This arm is one of a facing pair that reach under a watch hand's hub and lift it. Heights are from the jaws' underside, distances from the tool's centre line.

- Top: clamped from 60 to 81 mm up, against a face 0.5 mm out, by 1.5 mm rivets at 68.3 and 75.3 mm.
- Foot: slides on the outer face, which passes 4.26 mm out at 7.0 mm up and leans outward 3.2° going down. Its tongue, 2.15 mm wide and 5.9 mm long, reaches 4.6 mm above that point at rest. The arm guides it, and stops it there and 2.8 mm lower. The fittings leave 1.0 mm for the arm.
- Watch: hubs to 2.5 mm, 0.3 mm above the film; posts and pipes 0.7 to 2.0 mm.
- The jaws open by themselves and shut under a few newtons.
- Load: 10 N down at the lip; 12 N inward from the foot, 8 mm up.
- 40,000 a year.

The arm has to be its own hinge and return spring, so it is one strip of C45, 0.8 mm thick, stamped and bent soft, then hardened to 47 HRC. That leaves 0.2 mm for the foot to slide. Over 60 mm it bends the needed 1.4 mm with about 1 N at the lip.

The lips stand 2.8 mm apart when open, to pass a 2.5 mm hub. Each is ground flat underneath to a 14° wedge with a 0.15 mm edge, thin enough for the 0.3 mm gap. A 95° V notch, 1.5 mm wide, clears small posts and bears on pipes up to 2.2 mm.

The slot is 2.4 mm wide and 8.7 mm long: the tongue plus its 2.8 mm of travel. The strip narrows from 5.5 mm to 3.5 mm at the lip. Beside the slot, 12 N at 8 mm up and 10 N at 2.7 mm off the strip together give under 400 MPa, low for this steel. The lip's bend has a 1.2 mm inside radius, 1.5 thicknesses.

The model, in OpenSCAD:

```openscad
// Jaw arm.

$fn = 96;

STRIP_W = 5.5;
SPACER_T = 1.0;
ARM_T = 0.8;
STACK_TOP = 81.0;
CORNER_R = 0.6;
RIVET_Y = 68.3;
RIVET_PITCH = 7.0;  // a second rivet keeps the strips in line
RIVET_YS = [RIVET_Y, RIVET_Y + RIVET_PITCH];
RIVET_HOLE = 1.6;
ROOT_Y = 60.0;
SPLAY = 3.2;
ROOT_R = 4.0;
JAW_GAP = 2.8;  // set to a gauge after riveting, against the preload of the springs that push the feet
LIP_SLOPE = 14.0;
LIP_R = 1.2;
LIP_EDGE = 0.15;
LIP_W = 3.5;
ARM_TAPER_Y = 8.0;
NOTCH_W = 1.5;
NOTCH_ANGLE = 95.0;
NOTCH_R = 0.4;
SLOT_W = 2.4;
SLOT_R = 0.6;
STUD_Y = 7.0;
FOOT_TRAVEL = 2.8;  // the soles end 1.6 beyond the jaws
TONGUE_START = -1.3;
TONGUE_END = 4.6;
KNOB_D = 18.5;
STUD_AT = [SPACER_T / 2 + (ROOT_Y - STUD_Y) * tan(SPLAY) + ARM_T / cos(SPLAY), STUD_Y];
SLOT_END = TONGUE_START - FOOT_TRAVEL;
NOTCH_DEPTH = NOTCH_W / 2 / tan(NOTCH_ANGLE / 2);
eps = 0.01;

// A point beside the right arm: out from its outer face, and up along it from the point at STUD_Y.
function on_arm(out, up) = STUD_AT + out * heading(SPLAY) + up * heading(90 + SPLAY);

function heading(angle) = [cos(angle), sin(angle)];

function unit(v) = v / norm(v);

// Where the lines through a and b meet.
function corner(a, a_angle, b, b_angle) =
    let (u = heading(a_angle), v = heading(b_angle))
    a + u * (cross(b - a, v) / cross(u, v));

lip_end = [JAW_GAP / 2, LIP_EDGE] + heading(LIP_SLOPE - 90) * (ARM_T / 2);

// The arm's line seen on its edge, moved out from the middle of the strip.
function arm_side(out) =
    let (
        top = [(SPACER_T + ARM_T) / 2 + out, STACK_TOP + eps],
        middle = on_arm(out - ARM_T / 2, 0),
        end = lip_end + heading(LIP_SLOPE - 90) * out
    )
    [top, corner(top, 90, middle, 90 + SPLAY), corner(middle, 90 + SPLAY, end, LIP_SLOPE), end];

// The points of the arc that rounds the corner at point.
function bend(before, point, after, r) =
    let (
        u = unit(before - point),
        v = unit(after - point),
        half = acos(u * v) / 2,
        centre = point + unit(u + v) * (r / sin(half)),
        start = point + u * (r / tan(half)) - centre,
        from = atan2(start.y, start.x),
        turn = sign(cross(v, u)) * (180 - 2 * half),
        steps = ceil(abs(turn) / 360 * $fn)
    )
    [for (i = [0 : steps]) centre + r * heading(from + turn * i / steps)];

// the bent strip, seen on its edge
module strip() {
    inner = arm_side(-ARM_T / 2);
    outer = arm_side(ARM_T / 2);
    linear_extrude(STRIP_W + 2 * eps, center = true)
        polygon(concat(
            [inner[0]],
            bend(inner[0], inner[1], inner[2], ROOT_R + ARM_T),
            bend(inner[1], inner[2], inner[3], LIP_R),
            [inner[3], outer[3]],
            bend(outer[3], outer[2], outer[1], LIP_R + ARM_T),
            bend(outer[2], outer[1], outer[0], ROOT_R),
            [outer[0]]
        ));
}

// the strip seen on its face: rivet holes, and a lower end that narrows from ARM_TAPER_Y
// the lip's underside is ground flat at y = 0, which bevels its edge
module face() {
    difference() {
        hull() {
            polygon([
                [0, -LIP_W / 2],
                [ARM_TAPER_Y, -STRIP_W / 2],
                [ARM_TAPER_Y, STRIP_W / 2],
                [0, LIP_W / 2]
            ]);
            for (side = [-1, 1])
                translate([STACK_TOP - CORNER_R, side * (STRIP_W / 2 - CORNER_R)])
                    circle(CORNER_R);
        }
        for (y = RIVET_YS)
            translate([y, 0])
                circle(d = RIVET_HOLE);
    }
}

module slot() {
    translate(on_arm(-2 * ARM_T, 0))
        rotate([0, 0, SPLAY])
            rotate([90, 0, 90])
                linear_extrude(3 * ARM_T)
                    translate([(SLOT_END + TONGUE_END) / 2, 0])
                        offset(r = SLOT_R)
                            offset(delta = -SLOT_R)
                                square([TONGUE_END - SLOT_END, SLOT_W], center = true);
}

// the notch in the lip
module notch() {
    low = [0, -NOTCH_W / 2];
    high = [0, NOTCH_W / 2];
    translate(lip_end)
        rotate([90, 0, LIP_SLOPE])
            linear_extrude(2 * ARM_T, center = true)
                polygon(concat(
                    [[-NOTCH_DEPTH, 0], low],
                    bend(low, [NOTCH_DEPTH, 0], high, NOTCH_R),
                    [high]
                ));
}

difference() {
    intersection() {
        strip();
        rotate([90, 0, 90])
            linear_extrude(KNOB_D)
                face();
    }
    slot();
    notch();
}
```
